- Base of a 53 kg indoor robot. 200 a year.
- Datum: centre, x sideways, y rearward. Underside 70 mm above the floor; a skirt leaves a radius of 243.9 mm where it is tightest, some 30 degrees fore and aft of the sides.
- Six castors, M6 on a 48 mm square, at (±55, −182), (±153, −109), (±105, 157).
- Two drives enter from below, axis 75 mm above the floor: motor ø42 from x = 17 to 148, flange ø58 to 161, arm to 184 (forward to y = −62), wheel ø150 from 185.5 to 215.5. Behind y = 80 the arm runs below the plate.
- Drive pivots: M6 at (±172.3, 109 and 131), 4 mm dowels at (163.3, 135), (181.3, 105), (−181.3, 135), (−163.3, 105).
- Droop stops: M5 at x = ±135 and ±148, y = −55.
- M8 pillars: (±115, −95), (±115, 85).
- Battery cradle: M5 at (±70, 32 and 208).
- Floor sensors: M4 at (±82, −98), (±41, 70); leads pass at (0, −58).
- Skirt brackets: M6, 215 to 220 mm out, at −29, 0, 29, 116, 148, 212 and 244 degrees from straight ahead.

The motors lie at the plate's own height, so the plate has to open round them. I cut a stepped well for each drive, about 5 mm clear of motor and wheel, so that a whole drive passes through from below. What remains between the wells is a web 24 mm wide, with a rim that narrows to about 9 mm at their corners. The disc itself is 486 mm across, which leaves 0.9 mm to the skirt where that is tightest.

Those narrow bridges call for thick steel, and so do the threads. At 6.35 mm the plate gives an M6 screw a full diameter of thread, so castors, pivots and brackets need no nuts. Pillar holes are plain, 9 mm, for M8 screws from below.

Laser cutting gives outline and holes in one flat blank with no tool to pay for. Tapping follows, and the four dowel holes are reamed, since they set how straight the wheels run. Powder coating finishes it, with the threads and the dowel holes plugged.

The model, in build123d:

```python
"""Chassis plate, drawn with its underside at z = 0; the heights below count from the floor."""

import functools
import math
from bisect import bisect
from itertools import accumulate
from build123d import *

SKIRT_WALL = 4.25
DRAFT = 2.5  # of formed halves, at their seam
HEM_Z = 25
WAIST_Z = 972
SKIRT = [(-10, 245, 247, 247), (HEM_Z, 248, 250, 250), (80, 252, 254, 254), (145, 252, 254, 254), (250, 245, 248, 248), (400, 223, 227, 227), (560, 189, 194, 194),
         (700, 154, 159, 159), (795, 129, 133, 135), (865, 111, 113, 114), (900, 102, 102, 96), (935, 96, 92, 78), (WAIST_Z, 93, 85, 69), (1005, 92, 82, 66)]
FRONT_ANGLES, REAR_ANGLES = (-29, 0, 29), (116, 148, 212, 244)  # of the hem's brackets, from straight ahead; the rear ones take their lower screw only
HEM_ANGLES = FRONT_ANGLES + REAR_ANGLES
HEM_SCREW_Z = (102, 132)
HEM_PAD_T = 4
HEM_PAD_BOND = 0.32
CHASSIS_T = 6.35
CHASSIS_R, CHASSIS_Z = 243, 70
CHASSIS_TOP = CHASSIS_Z + CHASSIS_T
PILLARS = [(s * 115, y) for y in (-95, 85) for s in (1, -1)]
CASTORS = [(s * x, y) for x, y in ((55, -182), (153, -109), (105, 157)) for s in (1, -1)]
MOTOR_X = 148
FLANGE_T = 13
SWING_T = 22.6
SWING_X = MOTOR_X + FLANGE_T + SWING_T / 2
FORK_BOLT_Y = (109, 131)
FORK_DOWELS = [(9, 135), (-9, 105)]
DOWEL = (4, 10)
STOP_PLATE_X = 155
STOP_PLATE_SCREWS = (-20, -7)
BUFFER_Y = -55
BRACKET_BOLT = 25
BATTERY_MID = 120
CRADLE_SCREWS = [(s * 70, BATTERY_MID + t * 88) for s in (1, -1) for t in (1, -1)]
GUIDE_BAR = (180, 28, -98, 164)
CARD_READER = (96, 56, 70, 82)
GROMMET_HOLE = 20
CHASSIS_WAY = (0, -58)
CASTOR_PITCH = 48


def even(rows, count, sizes=4):
    """Rows at even steps, on curves that pass through the given ones and never overshoot them."""
    steps = [math.dist(a[:sizes], b[:sizes]) for a, b in zip(rows, rows[1:])]
    rates = [[(v - u) / h for u, v in zip(a, b)] for a, b, h in zip(rows, rows[1:], steps)]
    slopes = [rates[0], *([2 * p * q / (p + q) if p * q > 0 else 0 for p, q in zip(a, b)] for a, b in zip(rates, rates[1:])), rates[-1]]
    out = []
    for i in range(count):
        s, k = i * sum(steps) / (count - 1), 0
        while k < len(steps) - 1 and s > steps[k]:
            s, k = s - steps[k], k + 1
        t, h = s / steps[k], steps[k]
        out.append([(1 + 2 * t) * (1 - t) ** 2 * a + t * (1 - t) ** 2 * h * p + t * t * (3 - 2 * t) * b + t * t * (t - 1) * h * q
                    for a, b, p, q in zip(rows[k], rows[k + 1], slopes[k], slopes[k + 1])])
    return out


def spaced(fine, count):
    """count + 1 points at even steps along a fine line of points."""
    run = [0, *accumulate(math.dist(a, b) for a, b in zip(fine, fine[1:]))]
    spots = [(min(bisect(run, s := run[-1] * k / count), len(run) - 1) - 1, s) for k in range(count + 1)]
    return [[a + (b - a) * (s - run[i]) / (run[i + 1] - run[i]) for a, b in zip(fine[i], fine[i + 1])] for i, s in spots]


def arch(a, b, rise, full=2, count=14):
    """Half a section, from a over rise to b, leaning in by the draft."""
    half, high, fine = (b - a).length / 2, rise.length, []
    for k in range(361):
        c, s = math.cos(k * math.pi / 360), math.sin(k * math.pi / 360)
        r = (abs(c) ** full + abs(s) ** full) ** (-1 / full)
        fine.append((-r * c * (half - math.tan(math.radians(DRAFT)) * high * r * s), high * r * s))
    return [(a + b) / 2 + (b - a) * (u / half / 2) + rise * (v / high) for u, v in spaced(fine, count)]


def inward(grid, wall, closed):
    """The sections moved into the body by a wall; the end sections stay flat."""
    if not wall:
        return grid
    last, n, out = len(grid) - 1, len(grid[0]), []
    for i, row in enumerate(grid):
        middle, moved = sum(row, Vector()) / n, []
        for j, p in enumerate(row):
            across = row[(j + 1) % n] - row[j - 1] if closed else row[min(j + 1, n - 1)] - row[max(j - 1, 0)]
            normal = across.cross(grid[min(i + 1, last)][j] - grid[max(i - 1, 0)][j]).normalized()
            moved.append(p + normal * math.copysign(1, normal.dot(middle - p)) * wall)
        if i in (0, last):
            axis = (row[n // 3] - row[0]).cross(row[2 * n // 3] - row[0]).normalized()
            level = sum(p.dot(axis) for p in moved) / n
            moved = [p + axis * (level - p.dot(axis)) for p in moved]
        out.append(moved)
    return out


def half_body(grid, up, wall=0, foot=0):
    """A smooth solid through arches that stand on a plane through the origin; foot carries its sides on below that plane."""
    wires = []
    for row in inward(grid, wall, False):
        rise = (row[len(row) // 2] - (row[0] + row[-1]) / 2).normalized()
        a, b = (p - rise * (p.dot(up) / rise.dot(up)) for p in (row[0], row[-1]))
        lean = (b - a).normalized() * math.tan(math.radians(DRAFT))
        step = (row[2] - row[1]).length
        curve = Edge.make_spline([a, *row[1:-1], b], [(lean + rise) * step, (lean - rise) * step], parameters=list(range(len(row))), scale=False)
        corners = [b, b + (lean - rise) * foot, a - (lean + rise) * foot, a] if foot else [b, a]
        wires.append(Wire([curve, *(Edge.make_line(p, q) for p, q in zip(corners, corners[1:]))]))
    return Solid.make_loft(wires)


@functools.cache
def skirt_skin(side, wall=0, foot=0):
    """The front (-1) or rear (1) half of the skirt, or the room inside a wall."""
    grid = [arch(Vector(-half, 0, z), Vector(half, 0, z), Vector(0, rear if side > 0 else -front, 0)) for z, half, front, rear in even(SKIRT, 40)]
    return half_body(grid, Vector(0, side, 0), wall, foot)


def seat(skin, start, way):
    """The plane that touches a skin where a ray from outside meets it; z points out, x lies level."""
    point, normal = min(skin.find_intersection_points(Axis(start, way)), key=lambda hit: (hit[0] - Vector(start)).length)
    normal *= -math.copysign(1, normal.dot(Vector(way)))
    return Plane(point, x_dir=Vector(0, 0, 1).cross(normal), z_dir=normal)


@functools.cache
def hem_seat(angle):
    """Outside of the skirt, midway between a pair of hem screws, with z level."""
    out = Vector(math.sin(math.radians(angle)), -math.cos(math.radians(angle)), 0)
    at = seat(skirt_skin(1 if out.Y > 0 else -1), out * 400 + Vector(0, 0, sum(HEM_SCREW_Z) / 2), -out)
    return Plane(at.origin, x_dir=at.x_dir, z_dir=at.x_dir.cross(Vector(0, 0, 1)))


def pad_seat(angle):
    """A hem pad's inner face, on which the bracket bears."""
    return hem_seat(angle).offset(-SKIRT_WALL - HEM_PAD_BOND - HEM_PAD_T)


def bracket_place(angle):
    """On the chassis, under the bracket's outer face; y points inward."""
    at = pad_seat(angle)
    return Plane((at.origin.X, at.origin.Y, CHASSIS_TOP), x_dir=at.x_dir, z_dir=(0, 0, 1)).location


def rounded(corners):
    """A flat outline through corners (x, y, radius)."""
    with BuildSketch(mode=Mode.PRIVATE) as outline:
        with BuildLine():
            Polyline(*[c[:2] for c in corners], close=True)
        make_face()
        for x, y, r in corners:
            if r:
                fillet(outline.vertices().sort_by_distance((x, y, 0))[0], r)
    face = outline.face()
    return face if face.normal_at().Z > 0 else -face


def grid(pitch, centre=(0, 0)):
    return [(centre[0] + s * pitch[0] / 2, centre[1] + t * pitch[1] / 2) for s in (1, -1) for t in (1, -1)]


def pierced(outline, holes):
    """A flat outline less round holes, given as {diameter: places}."""
    with BuildSketch(mode=Mode.PRIVATE) as flat:
        add(outline)
        for d, places in holes.items():
            with Locations(*places):
                Circle(d / 2, mode=Mode.SUBTRACT)
    return flat.face()


def make_plate(outline, t, holes, tapped={}, reamed={}):
    with BuildPart() as plate:
        with BuildSketch():
            add(pierced(outline, holes))
        extrude(amount=t)
        for d, places in (*tapped.items(), *reamed.items()):
            with Locations(*places):
                Hole(d / 2)
    return plate.part


def castor_plates():
    return [Pos(x, y, CHASSIS_Z) for x, y in CASTORS]


def castor_bolts():
    return [tuple((place * Pos(x, y)).position)[:2] for place in castor_plates() for x, y in grid((CASTOR_PITCH, CASTOR_PITCH))]


def fork_bolts():
    return [(s * SWING_X, y) for s in (1, -1) for y in FORK_BOLT_Y]


def fork_dowels():
    """In the chassis, under which the forks hang upside down."""
    return [(s * SWING_X - x, y) for s in (1, -1) for x, y in FORK_DOWELS]


def stop_plate_screws():
    return [(s * (STOP_PLATE_X + x), BUFFER_Y) for s in (1, -1) for x in STOP_PLATE_SCREWS]


def bracket_bolts():
    return [tuple((bracket_place(a) * Pos(0, BRACKET_BOLT)).position)[:2] for a in HEM_ANGLES]


def sensor_screws():
    return [(s * pitch / 2, y) for _, _, y, pitch in (GUIDE_BAR, CARD_READER) for s in (1, -1)]


def chassis():
    """Outline, thickness, and the cut, tapped and reamed holes."""
    well = [(12, 26, 6), (140, 26, 4), (140, 36, 4), (156, 36, 4), (156, 80, 4),
            (223, 80, 12), (223, -80, 12), (182, -80, 4), (182, -68, 4), (156, -68, 4), (156, -37, 4), (140, -37, 4), (140, -26, 4), (12, -26, 6)]
    with BuildSketch(mode=Mode.PRIVATE) as flat:
        Circle(CHASSIS_R)
        for s in (1, -1):  # a whole drive passes through each well
            add(rounded([(s * x, y, r) for x, y, r in well]), mode=Mode.SUBTRACT)
    tapped = {6: castor_bolts() + bracket_bolts() + fork_bolts(), 5: CRADLE_SCREWS + stop_plate_screws(), 4: sensor_screws()}
    return flat.face(), CHASSIS_T, {9: PILLARS, GROMMET_HOLE: [CHASSIS_WAY]}, tapped, {DOWEL[0]: fork_dowels()}


result = make_plate(*chassis())
```
